- End wall of a worm gear case. It holds one of the worm's two bearings. Sixteen a year.
- Datum: the worm's axis and the wall's outer face.
- The bearing's outer ring is 200 mm across and 49.5 mm wide. It is put in from outside and must not turn. Before it the worm, 196 mm across its thread, goes in through the same bore.
- A round cap, 280 mm across, closes the bearing with M16 bolts on a 240 mm circle. Through it the worm pushes outward with up to 145 kN, and 2.3 times that when the motor stalls.
- Two case cheeks, 50.8 mm thick with inner faces 127 mm each side of the axis, end against the wall's inner face. From 182 mm above the axis they reach out over the wall's top, as far as its outer face.
- The case's base lies 145 mm below the axis. A sheet hood overlaps the outer face from 145 mm above it and needs a fixing for an M10 screw at 163 mm.
- Oil bath inside.

The wall is 76.2 mm plate, 355.6 mm wide, so it covers the edges of both cheeks. It stands on the base and rises to 180 mm above the axis, which gives the hood 35 mm to seal on. S355 suits the welds to cheeks and base.

The bore goes straight through at 199.94 mm. The bearing's ring is thus 0.06 mm tight and can't turn. No shoulder is needed, since the worm's thrust goes outward into the cap, and none may be added, since the worm passes with only 3.9 mm to spare. A plain bore is also easy to grind after welding. A 1.5 mm chamfer leads the ring in.

Six M16 threads, 34 mm deep, hold the cap. Each bolt carries 145/6 = 24 kN, and 56 kN when stalled, or 354 MPa on 157 mm²; that suits class 8.8. One M10 thread takes the hood's screw.

Four 9 mm holes near the corners, outside the cap, hold the plate on the mill's table while it is bored.

The part in CadQuery (millimetres):

```python
"""Case end. Drawn about the worm's axis, Y up, with the inner face on z = 0 and the outer face at z = 76.2."""

from math import cos, radians, sin
import cadquery as cq

IN = 25.4
T51 = 50.8
T76 = 76.2
PITCH = {3: 0.5, 5: 0.8, 6: 1, 8: 1.25, 10: 1.5, 12: 1.75, 16: 2, 20: 2.5, 24: 3, 42: 4.5}  # ISO 261 coarse threads
BORE_LEAD = 1.5
HOLD_D = 9  # holes by which the plate is screwed to the mill's table
SIDES = (1, -1)
WORM_MODULE = 14
WHEEL_TEETH = 48
WORM_D = 168
WORM_Y = -(WORM_MODULE * WHEEL_TEETH + WORM_D) / 2
CASE_IN = 5 * IN
CASE_FOOT = -565
END_TOP = -240
CASE_Z = CASE_IN + T51
END_SCREW = -257
CUP_TIGHT = 0.06
WORM_BEARING_OD = 200
WORM_PCD = 240
WORM_BOLTS = 6


def polar(radius, angle):
    return radius * cos(radians(angle)), radius * sin(radians(angle))


def circle_of(diameter, count):
    return [polar(diameter / 2, 360 * k / count) for k in range(count)]


END_HOLDS = [(a * (CASE_IN + T51 / 2), b * 110) for a in SIDES for b in SIDES]


def tapped(body, points, size, depth):
    """Blind tapped holes into the outer face, drilled two pitches deeper than the thread."""
    return (
        body.faces(">Z")
        .workplane(origin=(0, 0, T76))
        .pushPoints(points)
        .hole(size, depth)
        .pushPoints(points)
        .hole(size - PITCH[size], depth + 2 * PITCH[size])
    )


part = (
    cq.Workplane("XY")
    .box(2 * CASE_Z, END_TOP - CASE_FOOT, T76, centered=(True, False, False))
    .translate((0, CASE_FOOT - WORM_Y, 0))
    .faces(">Z")
    .workplane(origin=(0, 0, T76))
    .hole(WORM_BEARING_OD - CUP_TIGHT)
    .faces(">Z")
    .edges("%CIRCLE")
    .chamfer(BORE_LEAD)
    .faces(">Z")
    .workplane(origin=(0, 0, T76))
    .pushPoints(END_HOLDS)
    .hole(HOLD_D)
)
part = tapped(part, circle_of(WORM_PCD, WORM_BOLTS), 16, 34)
part = tapped(part, [(0, END_SCREW - WORM_Y)], 10, 24)

result = part
```
